Design a lifting rotor for a small vertical take-off drone. It turns counter-clockwise seen from above, at up to 5,200 rpm, and must give 49 N of lift for no more than 3.1 N m.

Heights are from the middle of the blades. The motor's face is at -15, with four M3 threads on a 42 mm circle. Its neck, 29.5 mm across, rises through the centre to +4 and sets the rotor true. Another motor hangs above, so stay below +27. Its wires leave the fixed shaft just above the neck and rise inside the hub, within 22 mm of the axis, so keep the hub hollow and open at the top. The wing limits you to 320 mm in diameter.

People stand nearby, so the blade tips mustn't be bare. The motor needs air past the hub, and rain must not collect there. Each rotor has to be balanced on its own, and must stay balanced after it has been taken off and put back. 80 a year.

Eighty a year don't pay for a mould, and thirty thin blades inside a ring can't sensibly be milled. So it is printed in PA12 powder.

The rotor is 305 mm across. Its blades cover seven tenths of the ring from 110 mm out to the rim, which gives the lift at a modest speed. A 0.9 mm rim closes the tips. At 5,200 rpm it moves at 83 m/s, and its own hoop stress is about 1,000 × 83² = 6.9 MPa. The blades thicken from 0.8 mm at the rim to 1.8 at the root.

The hub is a hollow 70 mm cup, 24 mm high, with four holes for air and water. Four posts reach down to the motor's face. Steel sleeves in them take the screws' clamping force, so the nylon doesn't creep loose. Each post is a well 10 mm deep, which would hold about 0.3 ml of rain over its screw, so a 4 mm drain leads out through its side, just above the sleeve's flange and clear of the rib.

The centre is printed at 29 mm and then bored to 29.46 ± 0.02 mm. So the nylon grips the neck, and the rotor sits on the motor as it sat on the balancer. A bore of 29.53 mm would slide on easily, but is too loose to keep the balance: the rotor could sit 0.015 mm off centre, and at 545 rad/s that is 8.2 mm/s, where its balancing grade, G6.3, allows 6.3. Nylon grows more than the metal neck, and loses its grip when both are some 16 °C warmer, so the rotor is fitted at room temperature; the screws then hold it in place. Eight small cups take balancing putty.

The part in build123d (millimetres):

```python
"""CCW rotor."""

import functools
import math
from build123d import *

ROTOR_D, HUB_D, HUB_HIGH = 305, 70, 24
BLADES, BLADE_FILL, BLADE_TOP, BLADE_BOTTOM = 30, 0.7, 4, -4
CONE_D, CONE_TOP, ROTOR_WALL, ROOT_BAND = 110, 9, 0.9, 1.6
BLADE_STATIONS = [(CONE_D / 2 - 3, 1.8), (100, 0.85), (ROTOR_D / 2, 0.8)]  # radius, thickness
LIMITER, LIMITER_FLANGE, TRIM_CUP, TRIM_CUPS = (4.5, 3.2, 5), (7, 0.8), 4, 8
BELL_TOP = -15
BELL_NECK = 29.5
ROTOR_PCD = 42
POST_DRAIN = 4
UP = (Align.CENTER, Align.CENTER, Align.MIN)
DOWN = (Align.CENTER, Align.CENTER, Align.MAX)


def tan(degrees):
    return math.tan(math.radians(degrees))


def rectangle(x0, x1, y0, y1):
    return [(x0, y0), (x1, y0), (x1, y1), (x0, y1)]


def outline(points, radius=0.0):
    """A flat face through the points, with rounded corners."""
    if sum(a[0] * b[1] - b[0] * a[1] for a, b in zip(points, points[1:] + points[:1])) < 0:
        points = points[::-1]
    face = Face(Wire.make_polygon(points))
    return face.fillet_2d(radius, face.vertices()) if radius else face


def turned(profile):
    """A half section of (radius, height) points, ready to revolve about Z."""
    return Plane.XZ * outline(profile)


def blade_section(r, wall):
    """A cambered plate at radius r; the leading edge is high and on +Y."""
    half, rise = BLADE_FILL * r * tan(180 / BLADES), BLADE_TOP - BLADE_BOTTOM
    thick = wall * math.hypot(1, (rise - wall) / half / 2)
    line = [(half, BLADE_TOP), (0, BLADE_TOP - 0.38 * (rise - thick)), (-half, BLADE_BOTTOM + thick)]
    back, face = [(r, y, z) for y, z in line], [(r, y, z - thick) for y, z in line[::-1]]
    return Wire([Edge.make_three_point_arc(*back), Edge.make_line(back[-1], face[0]), Edge.make_three_point_arc(*face), Edge.make_line(face[-1], back[0])])


ROTOR_PILOT, PILOT_DEPTH = BELL_NECK - 0.04, 6  # printed at 29 and bored after sintering, within 0.02: a light grip on the neck keeps the balance


@functools.cache
def make_ccw_rotor():
    rim, hub, cone, wall = ROTOR_D / 2, HUB_D / 2, CONE_D / 2, ROTOR_WALL
    with BuildPart() as blade:
        add(Solid.make_loft([blade_section(*station) for station in BLADE_STATIONS], ruled=True))
        Cylinder(rim - wall / 2, HUB_HIGH, mode=Mode.INTERSECT)
        Cylinder(cone - wall / 2, HUB_HIGH, mode=Mode.SUBTRACT)
    with BuildPart() as part:
        pilot = ROTOR_PILOT / 2
        revolve(turned([(pilot, 0), (hub - wall, 0), (hub - wall, HUB_HIGH), (hub, HUB_HIGH), (hub, CONE_TOP), (cone, BLADE_TOP + 0.3), (cone, BLADE_BOTTOM - 0.3),
                        (cone - ROOT_BAND, BLADE_BOTTOM - 0.3), (cone - ROOT_BAND, BLADE_TOP - 0.4), (hub, CONE_TOP - 1.1), (hub, -1.5), (pilot + 1.5, -1.5), (pilot + 1.5, -PILOT_DEPTH), (pilot, -PILOT_DEPTH)]), Axis.Z)
        revolve(turned(rectangle(rim - wall, rim, BLADE_BOTTOM - 0.3, BLADE_TOP + 0.3)), Axis.Z)
        with PolarLocations(0, BLADES):
            add(blade.part)
        with PolarLocations(0, 4):  # screw posts, each with a rib out to the hub's wall
            add(extrude(turned([(ROTOR_PCD / 2, -1), (hub - 0.3, -1), (hub - 0.3, -3), (ROTOR_PCD / 2, BELL_TOP + 1)]), wall, both=True, mode=Mode.PRIVATE))
        with PolarLocations(ROTOR_PCD / 2, 4):
            Cylinder(LIMITER_FLANGE[0] / 2 + 1.4, -BELL_TOP, align=DOWN)
            Cylinder(LIMITER_FLANGE[0] / 2 + 0.2, -BELL_TOP - LIMITER[2], align=DOWN, mode=Mode.SUBTRACT)
            Cylinder(LIMITER[0] / 2 + 0.05, -BELL_TOP, align=DOWN, mode=Mode.SUBTRACT)  # steel sleeves take the screws' preload
        # a drain through each post's side, from the top of the sleeve's flange up, and square to the rib
        with Locations((0, 0, BELL_TOP + LIMITER[2] + LIMITER_FLANGE[1] + POST_DRAIN / 2)), PolarLocations(ROTOR_PCD / 2, 4):
            Cylinder(POST_DRAIN / 2, LIMITER_FLANGE[0], rotation=(90, 0, 0), align=UP, mode=Mode.SUBTRACT)
        # cups for tungsten putty, with which each rotor is trimmed to grade G6.3
        with Locations((0, 0, BLADE_BOTTOM - 0.3)), PolarLocations(cone - ROOT_BAND - TRIM_CUP / 2 - 0.3, TRIM_CUPS):
            Cylinder(TRIM_CUP / 2 + 0.9, BLADE_TOP - BLADE_BOTTOM + 0.7, align=UP)
            Cylinder(TRIM_CUP / 2, BLADE_TOP - BLADE_BOTTOM - 0.5, align=UP, mode=Mode.SUBTRACT)
        with PolarLocations(hub - 9, 4, 45):  # cooling and drain holes
            Cylinder(4, 2, align=DOWN, mode=Mode.SUBTRACT)
    return part.part


result = make_ccw_rotor()
```
